- Carries a short cross shaft in a robot's wrist, with a bevel gear at its inner end and a belt pulley at its outer end. Gear, shaft and bearings go in as one unit, set on the bench.
- Distances in mm along the shaft from the bevel gears' common apex:
  - gear hub, 28 across, ends at 45; its 20 mm collar ends at 48
  - two ball bearings 15 × 32 × 9, starting at 48.5 and 76
  - lip seal 20 × 32 × 7, starting at 60
  - pulley flange starts at 93.5; its hub, 28 across, reaches in to 88
- Aluminium wrist housing: bore 70 from 60 to 79, then a 98 mm recess; four M5 threads on an 84 mm circle.
- Belt pull 450 N at peak, before pretension, at 105.
- Grease inside, dry belt outside.
- Two per robot, 800 a year.

Both bearings must run true to each other, so one bore holds them. It is 32 mm and straight from the outer end to a lip of 29 mm bore, which stops the inner bearing. Bearings and seal all enter from outside, and a single circlip, with a shim picked to take up the end play, closes the stack.

The belt overhangs. Its 450 N puts 450 × (105 − 53) / 27.5 ≈ 850 N on the outer bearing. The bearings lie about as far apart as the gear and the pulley allow.

Outside, a 69.96 mm pilot centres the unit in the housing, and a 6 mm flange of 96 mm takes four M5 screws. The nose in front narrows to 46 mm. The sleeve behind the flange is 42 mm across and ends at 92, which is 1.5 mm short of the pulley. About 4 mm of wall remain outside the circlip's groove.

6061 matches the housing's expansion and saves weight at the wrist. All the diameters are turned from bar; only the flange holes are drilled.

The part in CadQuery (millimetres):

```python
"""Bearing cartridge."""

import cadquery as cq

LEAD = 0.5
SLIP = 0.04
CLEAR = {5: 5.5}
BEARINGS = {6002: (15, 32, 9)}
CIRCLIPS = {"bore 32": (27, 33.7, 1.2, 22.9)}  # DIN 471 and 472: inside, outside, thickness, reach of the lugs
SHIM = 0.5
BOSS_IN = 60
MITRE_BACK = 48
INNER_BEARING_Y = MITRE_BACK + SHIM
OUTER_BEARING_Y = 76
CARTRIDGE_D, CARTRIDGE_SEAT, CARTRIDGE_FLANGE, CARTRIDGE_CIRCLE, HOUSING_END = 70, 79, 96, 84, 92

BEARING_END = OUTER_BEARING_Y + BEARINGS[6002][2]
START = INNER_BEARING_Y - 3
FLANGE_END = CARTRIDGE_SEAT + 6

nose_r = 46 / 2
body_r = (CARTRIDGE_D - SLIP) / 2
flange_r = CARTRIDGE_FLANGE / 2
end_r = 42 / 2
shoulder_r = 29 / 2
bore_r = BEARINGS[6002][1] / 2

# (radius, height), with a lead-in on each edge that stands out
outside = [
    (nose_r - LEAD, START),
    (nose_r, START + LEAD),
    (nose_r, BOSS_IN - 2),
    (body_r - LEAD, BOSS_IN - 2),
    (body_r, BOSS_IN - 2 + LEAD),
    (body_r, CARTRIDGE_SEAT),
    (flange_r - LEAD, CARTRIDGE_SEAT),
    (flange_r, CARTRIDGE_SEAT + LEAD),
    (flange_r, FLANGE_END - LEAD),
    (flange_r - LEAD, FLANGE_END),
    (end_r, FLANGE_END),
    (end_r, HOUSING_END - LEAD),
    (end_r - LEAD, HOUSING_END),
]
inside = [
    (shoulder_r + LEAD, START),
    (shoulder_r, START + LEAD),
    (shoulder_r, INNER_BEARING_Y - LEAD),
    (shoulder_r + LEAD, INNER_BEARING_Y),
    (bore_r, INNER_BEARING_Y),
    (bore_r, HOUSING_END - LEAD),
    (bore_r + LEAD, HOUSING_END),
]

cartridge = (
    cq.Workplane("XZ")
    .polyline(outside + inside[::-1])
    .close()
    .revolve(360, (0, 0, 0), (0, 1, 0))
)

# circlip groove
groove = (
    cq.Workplane("XY", origin=(0, 0, BEARING_END + SHIM))
    .circle(CIRCLIPS["bore 32"][1] / 2)
    .circle(30 / 2)
    .extrude(CIRCLIPS["bore 32"][2] + 0.1)
)

# flange screws
screws = (
    cq.Workplane("XY", origin=(0, 0, FLANGE_END))
    .polarArray(CARTRIDGE_CIRCLE / 2, 45, 360, 4)
    .circle(CLEAR[5] / 2)
    .extrude(-7)
)

result = cartridge.cut(groove).cut(screws)
```
